A terminal box, 98 x 64 mm, stands on a motor's flat platform and must be sealed against coolant spray. Metal feet hold it 1.6 mm off: four of 8 mm at the corners of a 62 x 43 mm rectangle about the box's centre, and one more 19 mm forward and 20.5 to the side. The feet must touch bare metal to earth the box. Six 1.8 mm winding leads and two of 1 mm rise through an opening of 32 x 11 mm, centred 37.5 mm behind the box's centre, with its long side across. They run within 12 mm of the middle, where the platform's wall is up to 10.5 mm thick, and the box's floor is 2.5 mm. Milled edges there could cut the insulation. The platform reaches about 95 °C. Plan for 2,000 a year.

One moulded piece does two jobs, sealing the box and guarding the leads, so nothing separate can be forgotten at assembly. A flat gasket cut from sheet could not form the sleeve.

The band under the box's wall is 4.5 mm wide and 2 mm thick. The feet stop it at 1.6 mm, a squeeze of 20 % that doesn't depend on the fitter. Rings around the four corner feet join the band and leave the metal free to touch. The fifth foot stands clear inside.

The sleeve has a 1 mm wall. It reaches 11 mm down, past the platform's inner edge where the leads run, and 5 mm up, just through the box's floor. A slight draft lets it leave the mould.

NBR resists coolant and oil. At 95 °C it is near its limit, so it should be renewed when the box is taken off for service.

The part in CadQuery (millimetres):

```python
"""Base gasket. A band under the box's wall, with ears round four feet and a sleeve that lines the way of the leads."""

import cadquery as cq

LEAD_WAY_X, LEAD_WAY_L, LEAD_WAY_W, LEAD_WAY_R = -147.5, 11, 32, 4.5  # opening for the winding leads
DIE_DRAFT = 1
BOX_X = -110
BOX_L = 98
BOX_W = 64
BOX_R = 4.5
GASKET_T = 2
GASKET_BAND = 4.5
SLEEVE_T, SLEEVE_UP, SLEEVE_DOWN = 1, 5, 11  # the base gasket's grommet for the leads
BOX_SCREWS = (62, 43)
FOOT_D = 8


def corners(length, width):
    return [(sx * length / 2, sy * width / 2) for sx in (-1, 1) for sy in (-1, 1)]


def rounded(length, width, radius):
    return cq.Sketch().rect(length, width).vertices().fillet(radius).reset()


def lead_way(grow=0, z=0):
    way = rounded(LEAD_WAY_L + 2 * grow, LEAD_WAY_W + 2 * grow, LEAD_WAY_R + grow)
    return cq.Workplane("XY", origin=(LEAD_WAY_X - BOX_X, 0, z)).placeSketch(way)


length, width = BOX_L - 1, BOX_W - 1
opening = (
    cq.Workplane("XY")
    .placeSketch(rounded(length - 2 * GASKET_BAND, width - 2 * GASKET_BAND, 2))
    .extrude(GASKET_T)
)
feet = cq.Workplane("XY").pushPoints(corners(*BOX_SCREWS))

gasket = (
    cq.Workplane("XY")
    .placeSketch(rounded(length, width, BOX_R - 0.5))
    .extrude(GASKET_T)
    .cut(opening)
    .union(lead_way(1.5).extrude(GASKET_T))
    .union(feet.circle(FOOT_D / 2 + 2).extrude(GASKET_T))
    .cut(feet.circle(FOOT_D / 2 + 0.3).extrude(GASKET_T, combine=False))
    .union(lead_way().extrude(SLEEVE_UP, taper=DIE_DRAFT / 2))
    .union(lead_way().extrude(-SLEEVE_DOWN, taper=DIE_DRAFT / 2))
    .cut(lead_way(-SLEEVE_T, SLEEVE_UP).extrude(-(SLEEVE_UP + SLEEVE_DOWN), taper=DIE_DRAFT / 2))
)

result = gasket
```
